This slide carries the right-hand pipette up and down; 1,500 a year. Datum: the nozzle's end, with distances ahead, outboard and up.

- Pipette: its back lies 14 outboard. It needs 3 mm pins at 152 and 235 up, and M3 screws at 142 up and at 210 up, 6 to either side. Round each screw an 8 mm boss stands 2 proud.
- Rail block: face 34 behind, centre 27 outboard and 254 up, M3 threads 16 high by 15 wide.
- Lead screw, 8 mm: 20 behind, 20.5 outboard. Its nut has a 10.2 body and two M3 screws on a 16 circle, and must be centred on the screw.
- A ribbon clamp (M3, facing forward, 29.5 outboard, 254 up) and a top stop (M3) also sit on it.

Room: 40 outboard, 24 ahead, 296 up. A sideways stall puts 46 N on the nozzle.

The sideways stall decides the shape: 46 N on the nozzle bends whatever reaches down to the pipette. A flat cheek 6 mm thick would be soft, so a rib 4.5 mm wide runs down its outer side, standing 19 mm over it at the top and 3 at the bottom. At the top this makes the section 22 times as stiff. Through the upper screw holes, 210 mm above the nozzle, the stress is about 20 MPa.

Above the cheek a block of 27 x 25 x 38 mm surrounds the lead screw and sits on the rail block. Its screws are reached through 6 mm bores from the front, the inboard two only before the lead screw goes in, as it passes in front of them. The nut's hole is 10.8 mm, so the nut can be centred before it is tightened.

The cheek has two press holes for the pins, and 8.6 mm recesses, 2.2 deep, for the bosses. These have 0.3 mm of room all round and 0.2 in depth: in recesses only 2 deep, one moulded a little high would hold the pipette off the cheek and tilt it.

Rail face, pin holes and nut seat must agree, so I mill it from 6061-T6 bar. It is anodised black.

The model, in OpenSCAD:

```openscad
// Right mount. x runs ahead, y outboard and z up; the nozzle's end, the brief's datum, lies at (54, 17, 310).

$fn = 96;
eps = 0.01;

SCREW = 3;
PITCH = 0.5;
CLEAR = 3.4;
DOWEL_D = 3;
DOWEL_FIT = 0.02;
NOZZLE_Z = 310;
RAIL_BLOCK_H = 10;
RAIL_ALONG = 16;
RAIL_ACROSS = 15;
SPINE_X = [4, 10];
Z_RAIL_Y = 44;
Z_BLOCK_Z = 564;
TOP_STOP_Y = 52;
LEAD_X = 34;
LEAD_Y = 37.5;
LEAD_D = 8;
NUT_CIRCLE = 16;
MOUNT_X = [SPINE_X[1] + RAIL_BLOCK_H, 47];
MOUNT_Y = [31, 56];
MOUNT_Z = [550, 588];
CHEEK_T = 6;
CHEEK_X = [40, 70];
CHEEK_Z = [444, 552];
MOUNT_RIB_T = 4.5;
MOUNT_RIB_Z = 535;
MOUNT_RIB_END = 3;
MOUNT_R = 5.5;
PIPETTE_RIBBON_Y = 46.5;
TALL_CLIP_Z = MOUNT_Z[0] + 4;
TALL_SCREW = 10;
NOZZLE_X = 54;
INSERTS = [[-6, 210], [6, 210], [0, 142]];  // symmetric, so that any pipette fits either mount; a lowered mount brings all three below the head cover
INSERT_BOSS_D = 8;
INSERT_BOSS_H = 2;
PIPETTE_DOWEL_Y = [152, 235];
FLOAT = 0.3;
PLAY = 0.2;  // over the bosses, so that one moulded high doesn't hold the pipette off the cheek
MOUNT_FLOOR = 5.5;  // under the heads of the rail block's screws
MOUNT_RIB_X = [CHEEK_X[0], CHEEK_X[0] + MOUNT_RIB_T];

function size(span) = abs(span[1] - span[0]);

// Holes run along +z from their mouth at the origin.
module through(d, depth) {
    translate([0, 0, -eps]) cylinder(d = d, h = depth + 2 * eps);
}

module blind(m, thread) {
    d = m - PITCH;
    depth = thread + 3 * PITCH;
    rotate_extrude()
        polygon([[0, -eps], [m / 2, -eps], [m / 2, thread], [d / 2, thread], [d / 2, depth], [0, depth + 0.3 * d]]);
}

module dowel_hole(depth) {
    sink = DOWEL_D + 0.6;
    through(DOWEL_D - DOWEL_FIT, depth);
    translate([0, 0, -eps]) cylinder(r1 = sink / 2 + eps, r2 = 0, h = sink / 2 + eps);
}

module fillet_inner(r) {
    offset(r = -r) offset(delta = r) children();
}

// The block and the cheek, from the side.
module cheek_plan() {
    fillet_inner(MOUNT_R) {
        translate([MOUNT_X[0], MOUNT_Z[0]]) square([size(MOUNT_X), size(MOUNT_Z)]);
        hull() {
            translate([CHEEK_X[0], CHEEK_Z[0]]) square([size(CHEEK_X) - MOUNT_R, size(CHEEK_Z)]);
            for (z = [CHEEK_Z[0] + MOUNT_R, CHEEK_Z[1] - MOUNT_R])
                translate([CHEEK_X[1] - MOUNT_R, z]) circle(MOUNT_R);
        }
    }
}

// The block and the rib below it, from the side.
module rib_plan() {
    fillet_inner(MOUNT_R)
        polygon([
            [MOUNT_X[1], MOUNT_Z[1]],
            [MOUNT_X[0], MOUNT_Z[1]],
            [MOUNT_X[0], MOUNT_Z[0]],
            [CHEEK_X[0], MOUNT_Z[0]],
            [CHEEK_X[0], CHEEK_Z[0]],
            [MOUNT_RIB_X[1], CHEEK_Z[0]],
            [MOUNT_RIB_X[1], MOUNT_RIB_Z + MOUNT_R],
            [MOUNT_X[1], MOUNT_Z[0]]
        ]);
}

module outboard(height) {
    translate([0, MOUNT_Y[0] + height, 0]) rotate([90, 0, 0]) linear_extrude(height) children();
}

module rib_slope() {
    translate([MOUNT_RIB_X[0] - eps, 0, 0]) rotate([90, 0, 90]) linear_extrude(MOUNT_RIB_T + 2 * eps)
        polygon([
            [MOUNT_Y[1], MOUNT_RIB_Z],
            [MOUNT_Y[0] + CHEEK_T + MOUNT_RIB_END, CHEEK_Z[0]],
            [MOUNT_Y[0] + CHEEK_T + MOUNT_RIB_END, CHEEK_Z[0] - 1],
            [MOUNT_Y[1] + 1, CHEEK_Z[0] - 1],
            [MOUNT_Y[1] + 1, MOUNT_RIB_Z]
        ]);
}

module mount_holes() {
    // wide, so that the nut can be centred on its screw
    translate([LEAD_X, LEAD_Y, MOUNT_Z[1]]) rotate([180, 0, 0])
        through(LEAD_D + 2.8, size(MOUNT_Z) + MOUNT_R);

    // rail block's screws and their heads
    for (z = [-1, 1] * RAIL_ALONG / 2, y = [-1, 1] * RAIL_ACROSS / 2)
        translate([MOUNT_X[0], Z_RAIL_Y + y, Z_BLOCK_Z + z]) rotate([0, 90, 0]) {
            through(CLEAR, MOUNT_FLOOR);
            translate([0, 0, MOUNT_FLOOR]) cylinder(d = 6, h = size(MOUNT_X));
        }

    // nut, top stop and ribbon clip
    for (x = [-1, 1] * NUT_CIRCLE / 2)
        translate([LEAD_X + x, LEAD_Y, MOUNT_Z[1]]) rotate([180, 0, 0]) blind(SCREW, 8);
    translate([LEAD_X, TOP_STOP_Y, MOUNT_Z[1]]) rotate([180, 0, 0]) blind(SCREW, 7.5);
    translate([MOUNT_X[1], PIPETTE_RIBBON_Y, TALL_CLIP_Z + TALL_SCREW]) rotate([0, -90, 0]) blind(SCREW, 7);

    // pipette's dowels, screws and insert bosses
    for (z = PIPETTE_DOWEL_Y)
        translate([NOZZLE_X, MOUNT_Y[0], NOZZLE_Z + z]) rotate([-90, 0, 0]) dowel_hole(CHEEK_T);
    for (p = INSERTS)
        translate([NOZZLE_X + p[0], MOUNT_Y[0], NOZZLE_Z + p[1]]) rotate([-90, 0, 0]) {
            through(CLEAR, CHEEK_T);
            translate([0, 0, -eps])
                cylinder(d = INSERT_BOSS_D + 2 * FLOAT, h = INSERT_BOSS_H + PLAY + eps);
        }
}

difference() {
    union() {
        outboard(CHEEK_T) cheek_plan();
        outboard(size(MOUNT_Y)) rib_plan();
    }
    rib_slope();
    mount_holes();
}
```
